In storage and transport, a motor's ground shaft end and key need protection from knocks and rust-making fingers, with something that pushes on and pulls off by hand. The shaft is 19.01 mm across and 40 mm long from the motor's face, with a 1 mm chamfer at its tip; a key 6 mm wide stands with its top 12 mm from the axis, from 3 to 33 mm behind the tip. Round the shaft's root lies a recess of 47 mm diameter, open to the front, and each of the 1,200 motors a year leaves with one.

Soft LDPE stretches over the shaft without marking it. Moulded in a simple two-plate tool, the cap comes out finished.

The wall is about 1 mm. The bore is tightest near the tip, 18.79 mm, so it grips the shaft with 0.22 mm of stretch there. From there it opens by 0.6° a side to the mouth. That taper lets the cap start freely, and it is also the draft that frees the core of the mould.

A ridge along one side makes room for the key with 0.2 mm of play. It opens toward the mouth, so the cap slides straight over the key. A 31 mm flange stiffens the mouth and fits inside the 47 mm recess. The gate sits in the middle of the tip, in a shallow dimple, so that its mark doesn't stand out.

The part in build123d (millimetres):

```python
"""Shaft cap."""

import math
from build123d import *

EDGE = 0.3  # broken edges
LEAD = 0.5  # radius of rounded corners
SEAT_FIT = 0.01  # the shaft end, 19 k6, is this much over its nominal size
SHAFT_D, SHAFT_L = 19, 40
KEY_W, KEY_L, KEY_DEPTH, KEY_S = 6, 30, 3.5, -22
CAP_WALL, CAP_TIGHT, CAP_PLAY, CAP_DRAFT = 1, 0.22, 0.2, 0.6
CAP_FLANGE_D, CAP_GRIP_L = 31, 2.8
PIP_D, DIMPLE_D, DIMPLE_DEPTH = 1.4, 3.6, 0.3  # the gate's mark on the shaft cap's tip


def slope(angle):
    return math.tan(math.radians(angle))


def half_section(points, rounds=()):
    """A section to revolve about z, from (diameter, z) corners; rounds: (index of a corner, radius)."""
    with BuildSketch() as section:
        Polygon(*[(d / 2, z) for d, z in points], align=None)
        for index, radius in rounds:
            fillet(section.vertices().sort_by_distance((points[index][0] / 2, points[index][1], 0))[0], radius)
    return Plane.XZ * section.sketch


SHAFT_CAP_BORE = SHAFT_D + SEAT_FIT - CAP_TIGHT


def key_ridge(grow):
    """The room over the key, or the ridge round it; it widens toward the cap's mouth."""
    top, half, end = SHAFT_D / 2 - KEY_DEPTH + KEY_W + CAP_PLAY + grow, KEY_W / 2 + CAP_PLAY + grow, KEY_S - KEY_L / 2 - CAP_PLAY - grow
    rise = -end * slope(CAP_DRAFT)
    with BuildPart() as ridge:
        with BuildSketch():
            Rectangle(2 * (half + rise), top + rise, align=(Align.CENTER, Align.MIN))
        with BuildSketch(Plane.XY.offset(end)):
            Rectangle(2 * half, top, align=(Align.CENTER, Align.MIN))
        loft()
        fillet(ridge.edges().group_by(Axis.Z)[0].filter_by(Axis.Y), half - EDGE)
        fillet([edge for edge in ridge.edges() if edge.bounding_box().min.Y > top - CAP_PLAY and edge.center().Z < -1], 0.8 if grow else EDGE)
    return ridge.part


def shaft_cap_outside():
    tip_d, tip = SHAFT_CAP_BORE + 2 * CAP_WALL, -SHAFT_L - CAP_WALL
    root_d = tip_d + 2 * slope(CAP_DRAFT) * SHAFT_L
    with BuildPart() as outside:
        revolve(half_section(
            [(0, tip), (tip_d, tip), (root_d, -CAP_WALL), (CAP_FLANGE_D, -CAP_WALL), (CAP_FLANGE_D, 0), (0, 0)], [(1, LEAD + CAP_WALL), (2, LEAD), (3, LEAD)]), Axis.Z)
        revolve(half_section([(PIP_D, tip), (PIP_D + DIMPLE_DEPTH, tip + DIMPLE_DEPTH), (DIMPLE_D, tip)]), Axis.Z, mode=Mode.SUBTRACT)
        add(key_ridge(CAP_WALL))
    return outside.part


def shaft_cap_room():
    """It slides on freely, and a ring near the tip grips. The mouth is at z = 0."""
    taper = SHAFT_L - CAP_GRIP_L
    with BuildPart() as room:
        revolve(half_section(
            [(0, -SHAFT_L), (SHAFT_CAP_BORE, -SHAFT_L), (SHAFT_CAP_BORE, -taper), (SHAFT_CAP_BORE + 2 * slope(CAP_DRAFT) * taper, 0), (0, 0)], [(1, LEAD)]), Axis.Z)
        add(key_ridge(0))
    return room.part


with BuildPart() as cap:
    add(shaft_cap_outside())
    add(shaft_cap_room(), mode=Mode.SUBTRACT)

result = cap.part
```
